We need the adjustable side of a 60° dovetail guide, in which an aluminium slide runs on an aluminium frame. It takes up the play, and its friction must hold a drilling head of about 10 kg at any height.

Measure x from the guide's centre, y back from the slide's bearing plane, z from the frame's foot. The slide's flank runs from x 23, y 0 to x 29.1, y 10.5. The frame has a seat at y 12 and a side wall at x 43, both 414 mm high. M5 threads in the seat lie at x 35.5, z 52, 137, 222, 307 and 392. M5 set screws come through the wall at y 7, z 67, 187, 299 and 400. The slide is 372 mm long and covers most of the guide. An 8 mm hole through it at x 35.5 lets a key reach the three middle threads' screws as it is run along, and at the ends of its travel it uncovers the other two.

Under full thrust the slide pulls forward on it with an estimated 2.2 kN, so outward with 2.2 x tan 60° = 3.8 kN. Chips and coolant get in. 2,000 a year.

Aluminium sliding on aluminium would seize, so the strip is brass. C360 flat bar mills easily into this section.

The strip is 12 mm thick and fills the space from the seat to the bearing plane, so the slide bears on its front as well as on its 60° flank. It runs the guide's full 414 mm.

Its outer face lies at x 42.5, which leaves 0.5 mm to the wall. The 5.5 mm holes let it shift by 0.25 mm either way on its M5 screws. The set screws push it against the slide until the head stays up, and the five screws then clamp it.

Their heads are 5 mm high and sit in counterbores 5.5 deep, so the slide passes over them, and 6.5 mm of brass remains underneath to take the forward pull. The counterbores are 10 mm wide, so that the 8.5 mm heads don't hinder the adjustment.

The sharp front edge is cut back to a flat 1 mm high, which also clears the slide's inner corner by about 0.6 mm.

The part in OpenSCAD (millimetres):

```openscad
// Gib strip.

$fn = 96;
eps = 0.01;

CLEAR_5 = 5.5;  // ISO 273 medium
MAGNET_H = 56;
FRAME_TOP = 470;
STRIP_X = 43;
STRIP_T = 12;
DOVETAIL_X = 23;
DOVETAIL_ANGLE = 60;
DOVETAIL_SLOPE = 1 / tan(DOVETAIL_ANGLE);
GIB_ROOM = 0.5;
STRIP_SCREW_X = 35.5;
STRIP_SCREW_Z = [for (k = [0:4]) 108 + 85 * k];
STRIP_SINK = 5.5;

outer = STRIP_X - GIB_ROOM;

// A hole along +y that opens the face it starts at.
module bore(d, at, depth) {
    translate(at)
        rotate([-90, 0, 0])
            translate([0, 0, -eps])
                cylinder(d = d, h = depth + eps);
}

module section() {
    polygon([
        [DOVETAIL_X + DOVETAIL_SLOPE, 0],
        [outer, 0],
        [outer, STRIP_T],
        [DOVETAIL_X + STRIP_T * DOVETAIL_SLOPE, STRIP_T],
        [DOVETAIL_X + DOVETAIL_SLOPE, 1]
    ]);
}

difference() {
    linear_extrude(height = FRAME_TOP - MAGNET_H)
        section();
    for (z = STRIP_SCREW_Z) {
        bore(CLEAR_5, [STRIP_SCREW_X, 0, z - MAGNET_H], STRIP_T + eps);
        bore(10, [STRIP_SCREW_X, 0, z - MAGNET_H], STRIP_SINK);
    }
}
```
